- Closes a stator slot toward the rotor, so that no wire can come out or touch the iron.
- Slot: 175 long, 5.0 wide at its inner end (radius 79.5) and widening outward. A 2.8 mm mouth there opens to the bore.
- A 0.3 mm film already lines the slot's sides and stands 3 mm out at each end. It leaves the mouth open.
- The winding's heads begin 4 mm beyond the core's ends.
- It goes in lengthways, behind the coils, and is then varnished in place.
- 400 V; oil; the motor is switched off at 130 °C.
- 28,800 a year, 48 for each uncut motor.

Space in the slot belongs to the copper, so the cap is a thin channel of the same 0.3 mm thickness as the liner. Polyester film insulates, stands oil, and can be folded hot so that it keeps its shape. At 28,800 a year a steel-rule die cuts the blanks.

The back spans the slot's full lined width, about 4.4 mm, and so cannot slip out through the 2.8 mm mouth. The legs run up inside the liner and end 4 mm from the slot's inner end. A wire would have to find its way round that lap to reach iron. The bends have a 0.5 mm inside radius, so the film does not crack.

At 181 long the cap ends level with the liner, 3 mm past the core at each end and 1 mm short of the heads.

CAD program (FreeCAD, mm):

```python
"""Slot cap."""

import math
import FreeCAD as App
import Part
from FreeCAD import Vector

CORE_L = 175
STATOR_SLOTS = 48
TOOTH_W = 5.4
SLOT_SHOULDER_R = 79.5
SLOT_PITCH = 360 / STATOR_SLOTS
LINER_T, LINER_CUFF, CAP_LAP, CAP_BEND = 0.3, 3, 4, 0.5  # a cap of the same film closes each slot and laps inside its liner


def slot_half_width(r, inset=0):
    half_pitch = math.radians(SLOT_PITCH / 2)
    return r * math.tan(half_pitch) - (TOOTH_W / 2 + inset) / math.cos(half_pitch)


def bend(shape, x, radius):
    """Round the two long edges at this x."""
    edges = [e for e in shape.Edges if e.Length > CORE_L and abs(e.CenterOfMass.x - x) < 1e-4]
    return shape.makeFillet(radius, edges)


inner_r = SLOT_SHOULDER_R + LINER_T
end_r = SLOT_SHOULDER_R + CAP_LAP

# one side of the U, from the back's outer corner round the leg's end to the inner corner
outside = [(SLOT_SHOULDER_R, slot_half_width(SLOT_SHOULDER_R, LINER_T)),
           (end_r, slot_half_width(end_r, LINER_T))]
inside = [(end_r, slot_half_width(end_r, 2 * LINER_T)),
          (inner_r, slot_half_width(inner_r, 2 * LINER_T))]
side = outside + inside
points = [Vector(x, y, 0) for x, y in side] + [Vector(x, -y, 0) for x, y in reversed(side)]

profile = Part.Face(Part.makePolygon(points + points[:1]))
cap = profile.extrude(Vector(0, 0, CORE_L + 2 * LINER_CUFF))
cap = bend(cap, inner_r, CAP_BEND)
cap = bend(cap, SLOT_SHOULDER_R, CAP_BEND + LINER_T)

result = cap
Part.show(result)
```
